Eight TO-247 power devices of a motor drive give off 25 W together. This part cools them and carries the circuit board above them. Datum: centre of the top face, x across, y along the air; mm.

- Devices lie flat on top, M3 screws at x 24.75, y from 77 to -77 in steps of 22. The screws reach 4.2 into the part.
- Temperature sensor, M3: (16.5, 108).
- Board posts with M3 studs 6 long: x ±40, y -102, 8 and 102.
- It stands on a flat floor; M4 screws from below on 80 x 160 reach 8.5 into it.
- A fan draws 3.5 l/s of air, at up to 40 °C, along y between top face and floor.
- The top stays under 85 °C.
- Room: 92 wide, 250 long, 30 high.

The air runs between top and floor, so the fins point down and the floor closes their gaps into tunnels. One section along the whole length suits an extrusion in 6063, sawn to 240 mm.

The section is 88 x 25 mm, with nine gaps 6 mm wide and 19 deep. That ratio of 3.2 is easy on the die. The gaps total 1,026 mm², so 3.5 l/s flows at 3.4 m/s over 9 x (19 + 19 + 6) x 240 = 95,000 mm² of metal. The flow is laminar and takes up about 19 W/m²K, so 25 W puts the metal 14 K above the air, which itself warms by 6 K on its way. From 40 °C, I expect about 60 °C at the top, still to be tested.

The 6 mm base spreads the heat. Device and sensor screws sit over gaps, so their holes go straight through and the tap runs free.

Posts and floor screws need deeper threads than the base has. Both outer walls are therefore 8 mm thick, and take blind holes 10.5 mm deep from above and 12.5 mm from below.

The model, in CadQuery:

```python
"""Drive heat sink."""

import cadquery as cq


def corners(w, h, at=(0, 0)):
    return [(at[0] + i * w / 2, at[1] + j * h / 2) for i, j in ((-1, -1), (1, -1), (1, 1), (-1, 1))]


SINK_W, SINK_L, SINK_H, SINK_BASE, FIN_PITCH, FIN_GAP, FIN_GAPS = 88, 240, 25, 6, 8.25, 6, 9
TIER_HOLES = [(x, y) for x in (-40, 40) for y in (-102, 8, 102)]
SINK_FEET = corners(80, 160)
PROBE_AT = (2 * FIN_PITCH, 108)
DEVICES = [(3 * FIN_PITCH, 77 - 22 * i) for i in range(8)]  # bus diode, six bridge transistors, brake transistor
SPACER_TAP, FOOT_TAP, TAP_RUNOUT, FIN_ROOT_R, FIN_TIP_R = 8, 10, 2.5, 0.8, 0.5
seat_holes = DEVICES + [PROBE_AT]

top = cq.Workplane("XY")
underside = cq.Workplane(cq.Plane(origin=(0, 0, -SINK_H), xDir=(1, 0, 0), normal=(0, 0, -1)))

gaps = (
    cq.Workplane("XZ", origin=(0, 0, -SINK_H))
    .rarray(FIN_PITCH, 1, FIN_GAPS, 1)
    .rect(FIN_GAP, 2 * (SINK_H - SINK_BASE))
    .extrude(SINK_L / 2, both=True)
    .edges("|Y")
    .fillet(FIN_ROOT_R)
)

part = (
    cq.Workplane("XY", origin=(0, 0, -SINK_H))
    .box(SINK_W, SINK_L, SINK_H, centered=(True, True, False))
    .cut(gaps)
    .edges("|Y and <Z")
    .fillet(FIN_TIP_R)
)

result = (
    part.copyWorkplane(top)
    .pushPoints(seat_holes)
    .hole(2 * 1.5, SINK_BASE)
    .copyWorkplane(top)
    .pushPoints(TIER_HOLES)
    .cboreHole(2 * 1.25, 2 * 1.5, SPACER_TAP, SPACER_TAP + TAP_RUNOUT)
    .copyWorkplane(underside)
    .pushPoints(SINK_FEET)
    .cboreHole(2 * 1.65, 2 * 2, FOOT_TAP, FOOT_TAP + TAP_RUNOUT)
)
```
